- Cap for a service button on a fire alarm panel, pressed by a finger. It must not turn, jam or come out when picked at.
- Datum: the circuit board's surface, on the switch's axis; heights are towards the user.
- Switch: 12 mm square body to 3.5 mm, round shoulder to 4.3 mm, then a 3.8 mm square stem to 7.3 mm. It travels 0.3 mm at 2.5 N.
- Front plate: rear face at 6.8 mm, front with its film at 8.2 mm, hole 13.4 mm.
- Neighbours: the same button every 17.5 mm, and a larger one 20 mm away, 20.6 mm across at its widest.
- Five per panel, 20,000 a year, indoors.

The cap goes in from behind the plate and is held by the switch alone, so it has to grip the stem and be too wide to pass the hole. ABS, injection moulded, suits 20,000 a year.

The cap is 12.4 mm across, 0.5 mm clear of the hole all round, and stands 2 mm above the film. A flange of 14.8 mm overlaps the hole by 0.7 mm a side. It lies 0.6 mm behind the plate, so a pull is stopped long before the cap leaves the 3 mm of stem inside it. Flanges of neighbours stay over 2 mm apart.

The socket is 4.1 mm square with four ribs, 3.6 mm across, that crush on the 3.8 mm stem and take up its tolerance. The square keeps the cap from turning, and the socket's end rests on the shoulder. Outer walls are 1.2 mm with 1° of draft, and the gate is on the hidden flange.

The part in FreeCAD (millimetres):

```python
"""Small button. z = 0 is the back of its flange, 5 mm above the circuit board's surface; +z is towards the user."""

import math

import FreeCAD as App
import Part
from FreeCAD import Vector

T = 1.2
SMALL_D = 12.4
FILM = 0.2
DISPLAY_POST = 8
SHOULDER_H = 4.3
STEM = 3.8
CAP_PROUD, CAP_WALL, CAP_FLANGE, CAP_GAP, DRAFT = 2, 1.2, 1.2, 0.6, 1
SOCKET, RIB_R, CAP_GRIP, RIB_LEAD = 4.1, 0.5, 0.2, 0.6  # four ribs in the socket crush on the stem
FASCIA_Y = T + FILM
FASCIA_BACK, DISPLAY_Y = FASCIA_Y + T, FASCIA_Y + DISPLAY_POST
d = SMALL_D

rise = CAP_PROUD + FILM + T + CAP_GAP
roof = CAP_FLANGE + rise - CAP_WALL
seat = FASCIA_BACK + CAP_GAP + CAP_FLANGE - DISPLAY_Y + SHOULDER_H
slope = math.tan(math.radians(DRAFT))
O, Z = Vector(0, 0, 0), Vector(0, 0, 1)

# hollow cap with its flange
profile = [
    (0, roof),
    (d / 2 - CAP_WALL - roof * slope, roof),
    (d / 2 - CAP_WALL, 0),
    (d / 2 + CAP_WALL, 0),
    (d / 2 + CAP_WALL, CAP_FLANGE),
    (d / 2, CAP_FLANGE),
    (d / 2 - rise * slope, CAP_FLANGE + rise),
    (0, CAP_FLANGE + rise),
]
points = [Vector(x, 0, z) for x, z in profile]
button = Part.Face(Part.makePolygon(points + points[:1])).revolve(O, Z, 360)
top = [e for e in button.Edges if e.CenterOfMass.z > CAP_FLANGE + rise - 0.01]
button = button.makeFillet(0.6, top)

# socket for the switch's square stem
depth = roof - seat
half = (SOCKET + 2.2) / 2
corner_r = 1.4
c = half - corner_r  # centre of the rounded corners
shrink = depth * slope
points = [
    Vector(-half, -c, roof),
    Vector(half, -c, roof),
    Vector(half - shrink, -c, seat),
    Vector(-half + shrink, -c, seat),
]
slab = Part.Face(Part.makePolygon(points + points[:1])).extrude(Vector(0, 2 * c, 0))
corner = Part.makeCone(corner_r - shrink, corner_r, depth, Vector(c, c, seat), Z, 90)
post = slab.multiFuse(
    [slab.rotated(O, Z, 90)] + [corner.rotated(O, Z, a) for a in (0, 90, 180, 270)]
).removeSplitter()
button = button.fuse(post).removeSplitter()
button = button.makeFillet(
    0.4, [e for e in button.Edges if abs(e.CenterOfMass.z - roof) < 0.01]
)

socket = Part.makeBox(SOCKET, SOCKET, depth, Vector(-SOCKET / 2, -SOCKET / 2, seat))
rib = Part.makeCylinder(
    RIB_R, depth, Vector((STEM - CAP_GRIP) / 2 + RIB_R, 0, seat)
)
for a in (0, 90, 180, 270):
    socket = socket.cut(rib.rotated(O, Z, a))
socket = socket.makeFillet(0.3, [e for e in socket.Edges if e.BoundBox.ZLength > 1])
button = button.cut(socket)

# lead-in on the ribs
lead_in = Part.makeCone(
    SOCKET / 2 - 0.05,
    (STEM - CAP_GRIP) / 2 - 0.05,
    RIB_LEAD,
    Vector(0, 0, seat),
)
result = button.cut(lead_in).removeSplitter()
Part.show(result)
```
